- Holds and seals a vibrating mist disc in a window cleaning robot's nozzle, with water on one side and open air on the other.
- Disc: 16 mm across, 0.7 mm thick, 160 kHz. Its middle 8 mm sprays and must stay clear; the more of the rest that is free, the better it vibrates.
- Seat: a cup of 18.8 mm bore with a flat ledge inward to 12 mm.
- Opposite the ledge a tube presses, 14.7 mm inside and 18.5 mm outside.
- Ledge and tube end up 2.6 mm apart. Both faces are parallel and lean 15° from square to the cup's axis, so that the mist meets the glass.
- Water and diluted window cleaner, no pressure.
- Each robot has two nozzles: 120,000 a year.

The disc has to be sealed without being clamped hard, since a stiff grip would damp it. Silicone is soft enough and doesn't mind water or cleaner.

I make one closed ring with a groove inside, stretched over the disc's edge. It seals both faces and keeps the disc off the plastic, where two flat washers would need lining up. The ring is 18.4 mm outside and, leaning 15°, needs a bore of 18.6 mm, so it drops into the 18.8 mm cup, and 13 mm inside, so it covers only the outer 1.5 mm of the disc.

Free thickness is 3 mm. Closing the nozzle to 2.6 mm takes 0.4 mm out of the two lips, which are 1.15 mm each: about 17 %, enough to seal and still gentle. The groove matches the disc at 16 x 0.7 mm. The rubber is soft enough to strip off the mould's bead that forms it, so the tool needs no slides.

The part in build123d (millimetres):

```python
"""Nozzle seal."""

import math
from build123d import *

DRAFT, FINE_DRAFT = 1, 0.5  # degrees
DISC_D = 16
DISC_T = 0.7
SEAT_D = 18.4
SEAT_T = 3


def lean(height, draft=DRAFT):
    return abs(height) * math.tan(math.radians(draft))


def disc(d, bore=0):
    with BuildSketch() as outline:
        Circle(d / 2)
        if bore:
            Circle(bore / 2, mode=Mode.SUBTRACT)
    return outline.sketch


def drafted(outline, z0, z1, draft=DRAFT, mode=Mode.ADD):
    """Extrudes an outline from z0 to z1; it narrows on the way by the draft."""
    body = extrude(outline, amount=abs(z1 - z0), dir=(0, 0, 1), taper=draft, mode=Mode.PRIVATE)
    add(Pos(0, 0, z0) * (body if z1 > z0 else body.mirror(Plane.XY)), mode=mode)


def slab(outline, z0, z1, mode=Mode.ADD):
    drafted(outline, z0, z1, 0, mode)


def peg(d, z0, z1, draft=FINE_DRAFT, mode=Mode.ADD):
    """A round peg from z0 to its free end at z1, where it is d across; taken away, a cored hole."""
    radii = [d / 2 + lean(z1 - z0, draft), d / 2]
    with Locations((0, 0, (z0 + z1) / 2)):
        if draft:
            Cone(*(radii if z1 > z0 else radii[::-1]), abs(z1 - z0), mode=mode)
        else:
            Cylinder(d / 2, abs(z1 - z0), mode=mode)


def hole(d, z0, z1, lead=0.0):
    """A plain hole from its mouth at z0, with a lead-in chamfer."""
    peg(d, z0, z1, 0, Mode.SUBTRACT)
    if lead:
        peg(d, z0, z0 + math.copysign(lead, z1 - z0), 45, Mode.SUBTRACT)


def ring(outside, inside, z0, z1):
    slab(disc(outside, inside), z0, z1)


with BuildPart() as seal:
    ring(SEAT_D, DISC_D - 3, -SEAT_T / 2, SEAT_T / 2)
    hole(DISC_D, -DISC_T / 2, DISC_T / 2)

result = seal.part
```
